Something must close the open ends of a drone's landing runners: 8,000 pieces a year. The runner is an aluminium tube, 8 mm outside with a 0.5 mm wall, sawn square. Its axis is 6 mm above the ground.

Take the tube's end face as datum. The outside of the tube is free for 95 mm back from there. The piece must keep out soil, cover the sawn edge and soften the first touch when the drone lands nose or tail low. It goes on by hand, stays on when dragged through grass, and comes off again for repairs. It lives outdoors in sun and damp.

A soft part that grips by its own stretch needs no fastener, so this is a cup moulded in EPDM, which stands sun and damp.

The bore is 7.7 mm for the 8 mm tube. That stretches the rubber about 4%, enough to grip yet still to push on by hand. The tube goes 12 mm deep, which gives the grip some length against grass pulling at it.

The outside is 12 mm across. With the axis 6 mm up, the cap just touches the ground, so rubber meets it before the tube can. The wall is then 2.15 mm. A 2 mm floor covers the sawn edge, and a 2 mm radius round its outer rim lets the end slide over soil.

CAD program (CadQuery, mm):

```python
"""Skid cap."""

import cadquery as cq

SKID_D = 8
RUBBER_GRIP = 0.3
END_CAP_D, END_CAP_L, END_CAP_FLOOR = 12, 14, 2
tube_d = SKID_D

cap = (
    cq.Workplane("XY", origin=(0, 0, END_CAP_FLOOR))
    .circle(END_CAP_D / 2)
    .extrude(-END_CAP_L)
    .faces(">Z")
    .edges()
    .fillet(END_CAP_FLOOR)
    .faces("<Z")
    .workplane()
    .hole(tube_d - RUBBER_GRIP, END_CAP_L - END_CAP_FLOOR)
)

result = cap
```
